- Car-side half of a toy's mecanum wheel; 200,000 a year.
- Datum, mm: wheel centre; z toward the car, y up, x right as seen from the car.
- Nine roller pins, 2 x 40.8, centred 36.2 from the axis at z 0, 40 degrees apart, the first at the top. Each leans 45 degrees; the top one's near end leans right. Rollers are 14.6 thick, with cores 35.4 long. Tread radius 43.5.
- This half holds each pin's near end, and must hold rollers while the wheel is assembled.
- Outer half meets it at z 0: five 2.9 holes at radius 20 for 2.6 x 8 thread-forming screws, the first 3 degrees counterclockwise from the top; a 9.2 centre hole; a 3.2 hole 11.2 below centre. Its floor is 1.8 thick.
- Drive: 6.95 hexagon, z 0.3 to 11.2. A 4 mm shaft passes through; its nut seats at z -1.8.
- Five cap hooks reach z 2.6 at radius 16 to 19, midway between the screws.
- Loads: 0.049 N m, 34 N at the tread. Stay within z 20.

Slanted pins suggest slides in the mould, but a zigzag rim avoids them: each pin's socket opens toward the joint face, so the mould opens along the axis. ABS moulding suits the shape and the number.

- Each socket narrows from 3.2 mm to just under the pin's 2 mm. The pin is led in and pinched, so rollers stay put until the outer half closes.
- The lugs stop about 1.5 mm inside the tread, so they stay off the floor. A gusset braces each one, about 1.5 mm thick at the rim and 1.2 mm near the joint face.
- The hub is about 12 mm across, which leaves some 1.8 mm of plastic outside the hexagon's corners.
- A 34 N load off the middle of the tread would flex a plain floor. Five ribs, which stand about 8.5 mm above the floor at the hub, run to the screw bosses, and shorter ones continue to the cup's wall.
- A 9 mm spigot passes through the outer half and takes the nut, so the nut clamps this plate directly on the driver. A 3 mm dowel sets the angle.
- Five openings clear the cap's hooks.

The part in build123d (millimetres):

```python
"""Inner plate A."""

import math
from functools import cache
from build123d import *

AXLE_Z = 43.5
WALL, DRAFT = 1.8, 1
SIDES = (1, -1)
BIG_L = 8
BIG_PILOT = 2.15
BIG_BOSS = 5.4
SMALL_L = 6
SMALL_PILOT = 1.9
LONG_L, TIP_ROOM = 8, 0.7  # a pilot runs TIP_ROOM past its screw's tip; this plate takes no small screws
ROLLERS = 9
ROLLER_ANGLE = 45
ROLLER_D = 14.6
ROLLER_CIRCLE = AXLE_Z - ROLLER_D / 2
PIN_D = 2
ROLLER_PIN_L = 40.8
PIN_FLOAT = 0.5
SOCKET_W, SOCKET_MOUTH = 1.94, 3.2  # a socket leads its pin in and pinches it, so that a roller stays where it is put
LUG_IN, LUG_OUT, LUG_W, LUG_R = 17.9, 21.7, 8.8, 3.7  # along the roller from its middle
LUG_CLEAR = 1.5  # the lugs' tips are cut back inside the tread, so that only rollers meet the floor
GUSSET, GUSSET_AT, GUSSET_T = [(25, 0.4), (27.8, 0.4), (35, 9.6), (35, 13), (30.4, 15.4), (26.4, 16.4)], 28, 1.6  # under each lug: r, z; degrees
PLATE_Z, FACET_T = 18, 2.2
LUG_X = LUG_OUT * math.sqrt(2) - PLATE_Z  # where a lug's face leaves the plate's flat
SCALLOP = [(6.9, 35.4), (LUG_X, 34.6), (19.4, 32.4)]  # one ninth of the outline
NOTCH_ROOT = 16.9
CUP_R, CAP_SEAT_Z = 25.5, 13.6
PLATE_SCREWS, PLATE_SCREW_R = 5, 20  # they tie the plates at the cup's wall, behind the spokes of the wheel's cap
DOWEL_Y, DOWEL_D, SCAR_Y = -11.2, 3, -7.2  # the dowel clocks the plates; a dimple takes the scar of the sprue
HEX_AF, HEX_L, HUB_D, SPIGOT_D = 7, 11, 11.6, 9
HUB_RIB_T, HUB_RIB_TOP = 1.2, 10.5  # a rib from each screw boss braces the hub
RING_Z = 16
SPOKES = 5
WINDOW_R = 17.3
SPOKE_TURN = 3  # the first spoke stands so many degrees past the first roller
HOOK_T = 1.3
SLOT_ARC = 19
SEAT_D = 4


def tan(degrees):
    return math.tan(math.radians(degrees))


def polar(r, degrees):
    """A point of a wheel, so many degrees clockwise from +y."""
    return r * math.sin(math.radians(degrees)), r * math.cos(math.radians(degrees))


def outline(points, r=0, plane=Plane.XY):
    """A polygon as a face, with corners of radius r."""
    face = Face(Wire.make_polygon([(*p, 0) for p in points]))
    return plane * (face.fillet_2d(r, face.vertices()) if r else face)


def rect(x0, x1, y0, y1, r=0):
    return outline([(x0, y0), (x1, y0), (x1, y1), (x0, y1)], r)


def prism(face, z0, z1, draft=DRAFT):
    """The face at z0, drawn up or down to z1 and narrowing on its way."""
    face, h = face if face.normal_at().Z > 0 else -face, abs(z1 - z0)
    solid = Solid.extrude_taper(face, Vector(0, 0, h), draft) if draft else Solid.extrude(face, (0, 0, h))
    return (solid if (z1 > z0) == (solid.center().Z > 0) else solid.mirror(Plane.XY)).moved(Pos(0, 0, z0))


def post(x, y, z0, z1, d, draft=0.6):
    """A round boss or core pin, d across at z0 and narrowing toward z1."""
    h, at = abs(z1 - z0), Plane((x, y, z0), x_dir=(1, 0, 0), z_dir=(0, 0, z1 - z0))
    return Solid.make_cone(d / 2, d / 2 - h * tan(draft), h, at) if draft else Solid.make_cylinder(d / 2, h, at)


def boss(x, y, tip, root, d):
    """A boss that is d across at its free end and thickens toward its root."""
    return post(x, y, tip, root, d, -0.6)


def across(face, y0, y1):
    """An outline in x and z, drawn from y0 to y1."""
    return Solid.extrude(Plane.XZ.offset(-y0) * face, (0, y1 - y0, 0))


def along(face, x0, x1):
    """A front view (y, z), drawn from x0 to x1."""
    return Solid.extrude(Plane.YZ.offset(x0) * face, (x1 - x0, 0, 0))


def hexagon(flats):
    return outline([polar(flats / math.sqrt(3), 30 + 60 * k) for k in range(6)])


def turned(points, arc=360):
    """A profile (r, z), revolved about z."""
    return Solid.revolve(outline(points, plane=Plane.XZ), arc, Axis.Z)


def cut(*shapes):
    add(list(shapes), mode=Mode.SUBTRACT)


def pilot(x, y, face, way, through, small=False, long=False):
    """The cored hole for a screw that has passed through so much before it meets this face."""
    length, d = (LONG_L if long else SMALL_L, SMALL_PILOT) if small else (BIG_L, BIG_PILOT)
    return post(x, y, face - way, face + way * (length - through + TIP_ROOM), d)


def roller_place(k, hand=1):
    """Roller k of a wheel, its own z along its pin. Hand 1 is the front right and rear left wheel."""
    return Rot(0, 0, -hand * k * 360 / ROLLERS) * Pos(0, ROLLER_CIRCLE, 0) * Rot(0, hand * ROLLER_ANGLE, 0)


def notch():
    """The V between two flats of a wheel plate: one side is a lug's face, the other runs beside the next roller."""
    root, (x, y) = Vector(LUG_X, NOTCH_ROOT, PLATE_Z), SCALLOP[2]
    valley = Vector(x, y, PLATE_Z + LUG_X - x) - root
    next_flat = Vector(*SCALLOP[0], PLATE_Z).rotate(Axis.Z, -360 / ROLLERS) - root
    rays = [Vector(0, 24, 0) - valley * 0.2, next_flat * 1.5 - valley * 0.2, valley]
    mouth = [root + valley * 1.5 + (ray - valley) * 1.2 for ray in (Vector(0, 18, 0), next_flat)]
    near = [root + (p - root - valley * 1.5) * 0.1 for p in mouth]
    return Solid.make_loft([Wire.make_polygon([root, *near]),
                            Wire.make_polygon([root + valley * 1.5, *[root + valley * 1.5 + (p - root - valley * 1.5) * 1.3 for p in mouth]])], True)


@cache
def wheel_rim():
    """What the inner and outer plates share: a cup with a zigzag rim and nine braced lugs with slanted sockets."""
    pitch = 360 / ROLLERS
    star = [tuple(Vector(*p).rotate(Axis.Z, -k * pitch))[:2] for k in range(ROLLERS) for p in SCALLOP]
    with BuildPart() as back:
        add(turned([(CUP_R + 0.4, -1), (CUP_R + WALL, CAP_SEAT_Z), (CUP_R + 4, PLATE_Z - FACET_T), (AXLE_Z, PLATE_Z - FACET_T), (AXLE_Z, -1)]))
        with PolarLocations(0, ROLLERS):
            cut(notch().moved(Pos(0, 0, -FACET_T)))
    with BuildSketch() as lug:
        flush = LUG_IN - (PLATE_Z - FACET_T) * math.sqrt(2)  # its upper edge runs into the rim's underside
        Polygon((flush, -9.4), (1, -9), (LUG_W / 2 + 1.2, -3.8), (LUG_W / 2 - 0.6, LUG_R), (flush, LUG_R), align=None)
        fillet(lug.vertices().group_by(Axis.Y)[-1], LUG_R - 0.3)
    ear = prism(lug.sketch.face(), LUG_IN, LUG_OUT, 2).moved(roller_place(0)) & post(0, 0, 0, 2 * PLATE_Z, 2 * (AXLE_Z - LUG_CLEAR) + 0.5, 1)
    end, r = (ROLLER_PIN_L + PIN_FLOAT) / 2, PIN_D / 2 + 0.02
    slot = across(outline([(-r, LUG_IN - 2), (-r, end), (r, end), (r + 4, end - 4), (r + 2, end - 6)]), -2, 2).moved(roller_place(0))
    seat = LUG_IN * math.cos(math.radians(ROLLER_ANGLE))  # the height at which a pin enters its lug
    cheek = [(SOCKET_MOUTH / 2, seat - 2.9), (SOCKET_W / 2 + 0.02, seat - 0.6), (SOCKET_W / 2 - 0.04, PLATE_Z)]
    socket = slot & along(outline([(ROLLER_CIRCLE + s * y, z) for s in SIDES for y, z in cheek[::s]]), 0, 30)
    gusset = along(outline(GUSSET), -2, 2) & prism(rect(-GUSSET_T / 2, GUSSET_T / 2, 0, AXLE_Z), PLATE_Z, 0, 0.6)
    with BuildPart() as rim:
        add(prism(outline(star), 0, PLATE_Z, 0))
        with PolarLocations(0, ROLLERS):
            cut(notch())
        cut(back.part)
        with PolarLocations(0, ROLLERS):
            add([ear.solids()[0], gusset.solids()[0].rotate(Axis.Z, -GUSSET_AT)])
            cut(socket.solids()[0])
        cut(turned([(0, WALL), (CUP_R - 1.3, WALL), (CUP_R - 0.9, CAP_SEAT_Z), (CUP_R, CAP_SEAT_Z), (CUP_R + 0.1, RING_Z - 0.5),
                    (CUP_R + 0.7, RING_Z - 0.5), (CUP_R + 5.4, PLATE_Z + 1), (0, PLATE_Z + 1)]))
        split(bisect_by=Plane.XY.offset(PLATE_Z), keep=Keep.BOTTOM)
    return rim.part


def hook_slot(inside, outside, arc, turn):
    """An opening in a wheel plate's floor for one of the cap's hooks."""
    return turned([(inside, -3), (outside, -3), (outside, 3), (inside, 3)], arc).rotate(Axis.Z, 90 + turn - arc / 2)


HOOK_TURN = SPOKE_TURN + 180 / SPOKES


def make_inner_plate(hand=1):
    """Its cup opens toward the car, which is +z; the joint face is z = 0."""
    side = [(HUB_D / 2 - 0.5, 1), (PLATE_SCREW_R, 1), (PLATE_SCREW_R, BIG_L - 0.5), (PLATE_SCREW_R - BIG_BOSS / 2, BIG_L - 0.5), (HUB_D / 2 - 0.5, HUB_RIB_TOP)]
    rib = along(outline(side), -2, 2) & prism(rect(-HUB_RIB_T / 2, HUB_RIB_T / 2, 0, CUP_R), HEX_L, 0, -0.6)
    with BuildPart() as plate:
        add(wheel_rim())
        add(post(0, 0, 1, HEX_L, HUB_D + 0.4))
        add([post(0, 0, 0, -WALL, SPIGOT_D, 3), post(0, DOWEL_Y, 0, -WALL, DOWEL_D, 3)])
        cut(post(0, SCAR_Y, 0, 0.4, 4, 30))
        cut(prism(hexagon(HEX_AF + 0.1), HEX_L, 0.3, 0.55), post(0, 0, HEX_L + 0.1, HEX_L - 0.9, HEX_AF + 2, 45))
        Cylinder(SEAT_D / 2 + 0.15, 4 * WALL, mode=Mode.SUBTRACT)
        with PolarLocations(0, PLATE_SCREWS, SPOKE_TURN):
            add([boss(0, PLATE_SCREW_R, BIG_L, 1, BIG_BOSS), rib.solids()[0]])
            add(prism(rect(-0.7, 0.7, PLATE_SCREW_R + 2, CUP_R), 1, BIG_L - 0.5))
            cut(pilot(0, PLATE_SCREW_R, 0, 1, WALL))
        with PolarLocations(0, SPOKES):
            cut(hook_slot(WINDOW_R - 1.8, WINDOW_R + HOOK_T + 1.2, SLOT_ARC + 2, HOOK_TURN))
        if hand < 0:
            mirror(about=Plane.YZ, mode=Mode.REPLACE)
    return plate.part


result = [make_inner_plate(hand) for hand in SIDES if hand == 1][0]
```
